Housing between a 6 kg welding robot's elbow and forearm, carried on a swinging arm. The datum lies on the elbow axis: x left along it, y rearward, z up.

Elbow reducer, from the right: seat x −42, pilot Ø136×37, sixteen M6 on Ø147. Its motor, from the left: face x 55, pilot Ø110, four M8 on Ø145. Roll reducer, from the front, axis z 130: seat y −185, pilot Ø122×28, eight M5 on Ø134. Roll-motor bracket: face x 91, M4 at y −97 and −105, z 92.5 and 167.5. Rear lid: y 112, six M4 on Ø140. Feeder stand: z 217, M6 at x ±28, y 0 and −125. Cable plate 100×88: centre (−105, 0, 134), facing right, 20° down, M5 on 86×72.

Roll-motor cover: round the bracket's rim, M4 at x 86, from above at y −80 and 45, from below at y −120 and −80. Cable gland M12 and feeder socket Ø16: top face z 175.3, x −92, y −22 and 20. Lead clamp: one M6 screw down through the rear feeder pad. Elbow stops: downward, a Ø32 bush on an M16 screw from the right at y −77, z 68; upward, a striker that meets a buffer on the arm. Zeroing pins Ø6: elbow (J3) from the right at y 0, z −94; roll (J4) from the front at x 0, z 216.

Elbow torque peaks at 1,029 N m. Grease fills the elbow reducer's room; cables cross the rest, dry. 200 yearly.

Two crossing axes, mounting faces on five sides and two separate rooms make this a cored casting. A fabrication would need a welded, grease-tight wall between the rooms. At 200 a year a pattern is worthwhile and a die is not. The piece rides on a moving arm, so I choose A356; iron would weigh about 2.7 times as much.

The main body is a 156 mm barrel along the roll axis with an 8 mm wall, open at the rear for the cables. The elbow hub crosses beneath it. Its grease room is 128 mm across, and at least 6 mm of metal separates it from the dry barrel. A window 66 mm high in the left side lets the roll drive through to its bracket.

The feeder pads are 24 mm deep, so their M6 threads stay blind. Two gussets run forward from the hub to the underside of the barrel. All reducer and motor seats are milled after casting.

The part in CadQuery (millimetres):

```python
"""Elbow housing."""

import math
import cadquery as cq

X, Y, Z = cq.Vector(1, 0, 0), cq.Vector(0, 1, 0), cq.Vector(0, 0, 1)
FOREARM_RISE = 130
SLIDE = 0.01  # on a bore that a ring or a dowel slides in (H7)
LEAD_IN = 0.5
PITCH = {3: 0.5, 4: 0.7, 5: 0.8, 6: 1, 8: 1.25, 10: 1.5, 12: 1.5, 16: 2}  # M12 is the fine thread of the glands
TAP_DRILL = {3: 2.5, 4: 3.3, 5: 4.2, 6: 5, 8: 6.8, 10: 8.5, 12: 10.5, 16: 14}
CLEARANCE = {3: 3.4, 4: 4.5, 5: 5.5, 6: 6.6, 8: 9, 10: 11, 12: 13.5, 16: 18}
COUNTERBORE = {3: 6.5, 4: 8, 5: 10, 6: 11, 8: 14, 10: 18}
DRILL_POINT = 140
GROOVE_DEPTH = 1.6
GROOVE_WIDTH = 2.7
MARK_PIN = 6  # an axis is at zero when this pin passes both of its holes


class Servo:
    def __init__(self, pilot, bolt_circle, screw):
        self.pilot = pilot
        self.bolt_circle = bolt_circle
        self.screw = screw


class Cycloid:
    """A cycloidal reducer. Heights count from the seat of its flange toward its output face, but the pilot's the other way."""

    def __init__(self, flange_d, pilot_d, pilot, case_circle, case_count, case_screw):
        self.flange_d = flange_d
        self.pilot_d = pilot_d
        self.pilot = pilot
        self.case_circle = case_circle
        self.case_count = case_count
        self.case_screw = case_screw


def spaced(count, first=0.0):
    return tuple(first + 360 * k / count for k in range(count))


BIG_SERVO = Servo(110, 145, 8)
MID_SERVO = Servo(50, 70, 5)
RV3 = Cycloid(159, 136, 37, 147, 16, 6)  # RV-42N class
RV4 = Cycloid(146, 122, 28, 134, 8, 5)  # RV-10C class
JOINT_GAP = 1.5
VENT_LEVEL = 0.26
ARM_TOP_FACE = -67
ELBOW_HUB_R, ELBOW_NECK_R = 84, 77
ELBOW_FACE, ELBOW_SEAT, ELBOW_MOTOR = ARM_TOP_FACE + JOINT_GAP, -42, 55
BARREL_R, BARREL_WALL, BARREL_FRONT, BARREL_REAR, ROLL_SEAT = 78, 8, -211, 112, -185
MOTOR_BOX_Y = (-138, 81)
MOTOR_BOX_HALF = 47.5
MOTOR_BOX_X = (81, 151)
FRAME_HIGH, FRAME_INSET, WINDOW_HALF = 10, 4, 33
PORT_CENTRE, PORT_TILT, PORT_SIZE, PORT_SCREWS = (-105, 0, 134), 20, (100, 88), (86, 72)
USER_SCREWS = 21
USER_HOLE = 16
PAD_TOP, PAD_Y, PAD_SCREWS = 217, (-125, 0), 28
PAD_THICK, LEAD_CLAMP_SINK = 24, 8
ELBOW_STOP, STOP_BUSH, STOP_BOSS_END = (-77, 68), (32, 16.2, 22), -18  # the bush stands 4 proud of its screw's head
STRIKER, STRIKER_X = [(45, 86), (70, 96, 2), (66, 125), (40, 125)], (-87, -55)  # meets the upward stop
MARK_R, ELBOW_MARK_R, ELBOW_MARK_THICK = 86, 94, 15  # zeroing holes of J4 and J3
ROLL_MOTOR_Y = -93
BRACKET_THICK = 16
BRACKET_LUG = 37.5
BRACKET_PITCH = 8
KEY_NOTCH = 8


def sin(degrees):
    return math.sin(math.radians(degrees))


def cos(degrees):
    return math.cos(math.radians(degrees))


def square_to(axis, at=0.0):
    """The sketch plane across an axis: (y, z) across X, (x, z) across Y, (x, y) across Z."""
    return cq.Plane(axis * at, Y if axis.x else X, X if axis.x else -Y if axis.y else Z)


def profile(corners):
    """A polygon; a third number rounds that corner."""
    points = [corner[:2] for corner in corners]
    sketch = cq.Sketch().polygon([*points, points[0]])
    for corner in corners:
        if len(corner) > 2 and corner[2]:
            nearest = cq.selectors.NearestToPointSelector((corner[0], corner[1], 0))
            sketch = sketch.vertices(nearest).fillet(corner[2]).reset()
    return sketch


def oblong(u0, u1, v0, v1, radius=0):
    return [(u0, v0, radius), (u1, v0, radius), (u1, v1, radius), (u0, v1, radius)]


def centred(wide, high, radius=0, at=(0, 0)):
    return oblong(at[0] - wide / 2, at[0] + wide / 2, at[1] - high / 2, at[1] + high / 2, radius)


def pad(axis, outline, start, end):
    """Extrudes corners along an axis."""
    plane = square_to(axis, start)
    return cq.Workplane(plane).placeSketch(profile(outline)).extrude((end - start) * plane.zDir.dot(axis))


def taper(first, start, last, end):
    """A drafted block between two outlines, upward."""
    top = profile(last).moved(cq.Location((0, 0, end - start)))
    return cq.Workplane(square_to(Z, start)).placeSketch(profile(first), top).loft(ruled=True)


def turn(axis, corners, at=(0, 0, 0)):
    """Revolves (radius, height) corners about an axis through a point."""
    radial = cq.Plane((0, 0, 0), normal=axis).xDir
    plane = cq.Plane(at, radial, radial.cross(axis))
    return cq.Workplane(plane).placeSketch(profile(corners)).revolve(360, (0, 0, 0), (0, 1, 0))


def join(body, added, radius):
    """Fuses a piece to the body and fillets the line where they meet."""
    old = cq.Compound.makeCompound(body.edges().vals() + added.edges().vals())
    return (
        body.union(added)
        .edges()
        .filter(lambda e: old.distance(cq.Vertex.makeVertex(*e.positionAt(0.5).toTuple())) > 1e-3)
        .fillet(radius)
    )


def spots(axis, at, pairs):
    """Points on the plane across an axis."""
    return [square_to(axis, at).toWorldCoords(pair) for pair in pairs]


def circle_of(diameter, angles, at=(0, 0)):
    return [(at[0] + diameter / 2 * cos(angle), at[1] + diameter / 2 * sin(angle)) for angle in angles]


def corners_of(size, at=(0, 0)):
    return [corner[:2] for corner in centred(*size, at=at)]


class Holes:
    """Like holes: their mouths, the way into the metal, and their size. kind: drill, flat, tap, ream, seat (bored, with a lead-in) or pocket."""

    def __init__(self, kind, mouths, way, d, depth):
        self.kind = kind
        self.mouths = mouths
        self.way = way
        self.d = d
        self.depth = depth

    @property
    def drilled(self):
        """Diameter and depth that the drill leaves."""
        if self.kind == "tap":
            return TAP_DRILL[self.d], self.depth + 2 * PITCH[self.d]
        return (round(self.d - 0.2, 1), self.depth + 1) if self.kind == "ream" else (self.d, self.depth)

    @property
    def section(self):
        radius, (core, reach) = self.d / 2, self.drilled
        if self.kind == "seat":
            return [(0, 0), (radius + LEAD_IN, 0), (radius, LEAD_IN), (radius, self.depth), (0, self.depth)]
        if self.kind in ("flat", "pocket"):
            return [(0, -0.5), (radius, -0.5), (radius, self.depth), (0, self.depth)]
        step = [(radius, self.depth), (core / 2, self.depth)] if core < self.d else []
        return [(0, -0.5), (radius, -0.5), *step, (core / 2, reach), (0, reach + core / 2 / math.tan(math.radians(DRILL_POINT / 2)))]


def tapped(mouths, way, size, depth):
    return Holes("tap", mouths, way, size, depth)


def through(mouths, way, size, wall):
    return Holes("drill", mouths, way, CLEARANCE[size], wall + 0.5)


def sunk(mouths, way, size, depth):
    return Holes("flat", mouths, way, COUNTERBORE[size], depth)


def seat(mouth, way, d, depth, kind="seat"):
    return Holes(kind, [cq.Vector(mouth)], way, d, depth)


def sliding(mouths, way, d, depth):
    """Reamed holes that slide over a dowel or take a zeroing pin."""
    return Holes("ream", mouths, way, d + SLIDE, depth)


def machine(body, *families):
    """Cuts families of holes into a body."""
    for holes in families:
        cutters = [turn(holes.way, holes.section, mouth).val() for mouth in holes.mouths]
        body = body.cut(cq.Workplane().newObject(cutters))
    return body


def servo_seat(face, way, depth):
    """The room of a large servo's O-ring, which its flange squeezes, and the seat of its pilot."""
    return seat(face, way, BIG_SERVO.pilot + 2 * GROOVE_WIDTH, GROOVE_DEPTH, "pocket"), seat(cq.Vector(face) + way * GROOVE_DEPTH, way, BIG_SERVO.pilot, depth - GROOVE_DEPTH)


J4_AXIS = (0, 0, FOREARM_RISE)
J4_SPOT = (0, FOREARM_RISE)
FRAME_TOP = MOTOR_BOX_X[0] + FRAME_HIGH
PORT = cq.Plane(PORT_CENTRE, Y, (-cos(PORT_TILT), 0, -sin(PORT_TILT)))
ELBOW_CASE_SCREWS = spots(X, ELBOW_SEAT, circle_of(RV3.case_circle, spaced(RV3.case_count, 180 / RV3.case_count)))
ELBOW_MOTOR_SCREWS = spots(X, ELBOW_MOTOR, circle_of(BIG_SERVO.bolt_circle, spaced(4, 45)))
ROLL_CASE_SCREWS = spots(Y, ROLL_SEAT, circle_of(RV4.case_circle, spaced(RV4.case_count, 22.5), J4_SPOT))
REAR_COVER_SPOTS = circle_of(2 * BARREL_R - 16, spaced(6))
BRACKET_Y = ROLL_MOTOR_Y - BRACKET_THICK / 2
BRACKET_SCREWS = spots(X, FRAME_TOP, corners_of((BRACKET_PITCH, 2 * BRACKET_LUG), (BRACKET_Y, FOREARM_RISE)))
BOX_SCREWS = {side: spots(Z, FOREARM_RISE + side * (MOTOR_BOX_HALF - FRAME_INSET), [(FRAME_TOP - 5, y) for y in row])
              for side, row in ((-1, (-120, -80)), (1, (-80, 45)))}  # the lower pair lies clear of the elbow's motor
PORT_PLATE_SCREWS = [PORT.toWorldCoords(spot) for spot in corners_of(PORT_SCREWS)]
STAND_SCREWS = spots(Z, PAD_TOP, [(x, y) for x in (-PAD_SCREWS, PAD_SCREWS) for y in PAD_Y])
LEAD_CLAMP_SCREW = cq.Vector(0, PAD_Y[1], PAD_TOP)  # under the feeder's stand
STOP_SCREW = cq.Vector(ELBOW_FACE, *ELBOW_STOP)
ELBOW_DRAIN, ELBOW_VENT = cq.Vector(18, 0, -ELBOW_NECK_R), cq.Vector(18, ELBOW_NECK_R, round(VENT_LEVEL * RV3.pilot_d))
PORT_TOP = PORT_CENTRE[2] + PORT_SIZE[1] / 2 * cos(PORT_TILT)
USER_GLAND, USER_SOCKET = spots(Z, PORT_TOP, [(-92, -22), (-92, 20)])
USER_SOCKET_SCREWS = [USER_SOCKET + cq.Vector(*spot, 0) for spot in corners_of((USER_SCREWS, USER_SCREWS))]
KEY_NOTCHES = [(MOTOR_BOX_Y[1] - 8, FOREARM_RISE + side * MID_SERVO.bolt_circle / 2 * sin(45)) for side in (-1, 1)]
ELBOW_HOLES = [
    seat((ELBOW_FACE, 0, 0), X, RV3.flange_d + 1, ELBOW_SEAT - ELBOW_FACE, "pocket"),
    seat((ELBOW_SEAT, 0, 0), X, RV3.pilot_d, RV3.pilot + 2),
    tapped(ELBOW_CASE_SCREWS, X, RV3.case_screw, 14),
    tapped([STOP_SCREW], X, 16, 36.5),
    sliding([cq.Vector(ELBOW_FACE, 0, -ELBOW_MARK_R)], X, MARK_PIN, ELBOW_MARK_THICK + 1),
    *servo_seat((ELBOW_MOTOR, 0, 0), -X, 22),
    tapped(ELBOW_MOTOR_SCREWS, -X, BIG_SERVO.screw, 16),
    tapped(BRACKET_SCREWS, -X, 4, 10),
    seat((0, BARREL_FRONT, FOREARM_RISE), Y, RV4.flange_d + 2, ROLL_SEAT - BARREL_FRONT, "pocket"),
    seat((0, ROLL_SEAT, FOREARM_RISE), Y, RV4.pilot_d, 32),
    tapped(ROLL_CASE_SCREWS, Y, RV4.case_screw, 14),
    sliding([cq.Vector(0, BARREL_FRONT, FOREARM_RISE + MARK_R)], Y, MARK_PIN, 12),
    tapped([point + cq.Vector(J4_AXIS) for point in spots(Y, BARREL_REAR, REAR_COVER_SPOTS)], -Y, 4, 9),
    *[tapped(BOX_SCREWS[side], Z * -side, 4, 12) for side in (-1, 1)],
    tapped(PORT_PLATE_SCREWS, -PORT.zDir, 5, 11),
    tapped(STAND_SCREWS, -Z, 6, 11),
    through([LEAD_CLAMP_SCREW], -Z, 6, PAD_THICK), sunk([LEAD_CLAMP_SCREW], -Z, 6, LEAD_CLAMP_SINK),
    tapped([ELBOW_VENT], -Y, 10, 12), Holes("drill", [ELBOW_VENT], -Y, TAP_DRILL[10], 29),
    tapped([ELBOW_DRAIN], Z, 10, 16),
    tapped([USER_GLAND], -Z, 12, 12),
    Holes("drill", [USER_SOCKET], -Z, USER_HOLE, 9), tapped(USER_SOCKET_SCREWS, -Z, 3, 12),
]


def motor_box_outline(inset=0.0, radius=9):
    return oblong(MOTOR_BOX_Y[0] + inset, MOTOR_BOX_Y[1] - inset, FOREARM_RISE - MOTOR_BOX_HALF + inset, FOREARM_RISE + MOTOR_BOX_HALF - inset, radius)


def port_outline(inset=0.0, beyond=0.0):
    """The box on the right of the barrel, seen along it."""
    ends = sorted((PORT.toWorldCoords((0, side * (PORT_SIZE[1] / 2 - inset), beyond)) for side in (-1, 1)), key=lambda end: end.z)
    return [(-20, ends[0].z), (ends[0].x, ends[0].z), (ends[1].x, ends[1].z), (-20, ends[1].z)]


def stop_boss():
    radius = STOP_BUSH[0] / 2 + 1
    return turn(X, [(0, ELBOW_FACE), (radius, ELBOW_FACE), (radius - 3, STOP_BOSS_END, 6), (0, STOP_BOSS_END)], (0, *ELBOW_STOP))


def elbow_skin():
    skin = turn(Y, [(0, BARREL_FRONT), (BARREL_R, BARREL_FRONT), (BARREL_R, BARREL_REAR), (0, BARREL_REAR)], J4_AXIS)
    skin = join(skin, pad(X, motor_box_outline(), 20, MOTOR_BOX_X[0]), 5)
    for y in PAD_Y:
        skin = join(skin, taper(centred(84, 40, 8, (0, y)), PAD_TOP - 26, centred(80, 36, 6, (0, y)), PAD_TOP), 4)
    port = pad(Y, port_outline(), -PORT_SIZE[0] / 2, PORT_SIZE[0] / 2).edges("|X").fillet(6)
    skin = join(skin, port, 4)
    skin = skin.union(turn(X, [(0, ELBOW_FACE), (ELBOW_HUB_R, ELBOW_FACE), (ELBOW_HUB_R, -14, 5), (ELBOW_NECK_R, -6, 5), (ELBOW_NECK_R, ELBOW_MOTOR - 12), (0, ELBOW_MOTOR - 12)]))
    skin = skin.union(pad(X, [(-68, -68, 14), (68, -68, 14), (68, 100), (-68, 100)], ELBOW_MOTOR - 16, ELBOW_MOTOR))
    for spot in circle_of(BIG_SERVO.bolt_circle, spaced(4, 45)):
        skin = skin.union(turn(X, [(0, 28), (10, 28, 5), (11, 42), (0, 42)], (0, *spot)))
    skin = skin.union(pad(X, oblong(-56, 56, 30, 100), -46, ELBOW_MOTOR - 10))
    for x in (-47, 31):  # gussets
        skin = skin.union(pad(X, [(-60, -22), (-76, -22), (-156, 74), (-156, 85), (-60, 85)], x, x + 10))
    return (
        skin
        .union(pad(X, motor_box_outline(FRAME_INSET + 0.1, 10), MOTOR_BOX_X[0], FRAME_TOP))
        .union(pad(Y, [(-16, 200), (16, 200), (11, FOREARM_RISE + MARK_R + 8, 5), (-11, FOREARM_RISE + MARK_R + 8, 5)], BARREL_FRONT, BARREL_FRONT + 20))
        .union(stop_boss())
        .union(pad(X, [(-87, 64), (-66, 46), (-40, 68), (-46, 96), (-87, 96)], ELBOW_FACE + 2, -34))  # backs the stop
        .union(pad(X, STRIKER, *STRIKER_X))
        .union(pad(X, [(-16, 8 - ELBOW_HUB_R), (-11, -ELBOW_MARK_R - 8, 5), (11, -ELBOW_MARK_R - 8, 5), (16, 8 - ELBOW_HUB_R)], ELBOW_FACE, ELBOW_FACE + ELBOW_MARK_THICK))  # zero mark
        .union(turn(-Y, [(0, 0), (10, 0, 2), (11, 18), (0, 18)], ELBOW_VENT))
    )


def elbow_rooms():
    """The dry room in the barrel, and the grease room in the hub."""
    bore = BARREL_R - BARREL_WALL
    dry = (
        turn(Y, [(0, ROLL_SEAT + 30), (bore, ROLL_SEAT + 30, 5), (bore, BARREL_REAR - 22), (bore - 8, BARREL_REAR - 14), (bore - 8, BARREL_REAR + 5), (0, BARREL_REAR + 5)], J4_AXIS)
        .cut(turn(X, [(0, -90), (ELBOW_HUB_R + 2, -90), (ELBOW_HUB_R + 2, ELBOW_SEAT + 2), (81, ELBOW_SEAT + 7), (81, -24), (74, -17), (74, 90), (0, 90)]))
        .cut(stop_boss())
    )
    for y in PAD_Y:
        dry = dry.cut(pad(Z, centred(90, 30, 0, (0, y)), PAD_TOP - PAD_THICK, PAD_TOP))
    window = pad(X, oblong(MOTOR_BOX_Y[0] + 9, MOTOR_BOX_Y[1] - 12, FOREARM_RISE - WINDOW_HALF, FOREARM_RISE + WINDOW_HALF, 5), 30, FRAME_TOP + 5)
    port = pad(Y, [(x, z + 1.5) for x, z in port_outline(9, 5)], -35, 35).edges("|X").fillet(8)
    dry = dry.union(window).union(port)
    grease = turn(X, [(0, ELBOW_SEAT + RV3.pilot), (64, ELBOW_SEAT + RV3.pilot), (64, ELBOW_MOTOR - 21, 5), (0, ELBOW_MOTOR - 21)])
    return dry, grease


part = elbow_skin()
for room in elbow_rooms():
    part = part.cut(room)
for notch in KEY_NOTCHES:
    part = part.cut(pad(X, centred(20, KEY_NOTCH, at=notch), FRAME_TOP, FRAME_TOP - FRAME_HIGH))

result = machine(part, *ELBOW_HOLES)
```
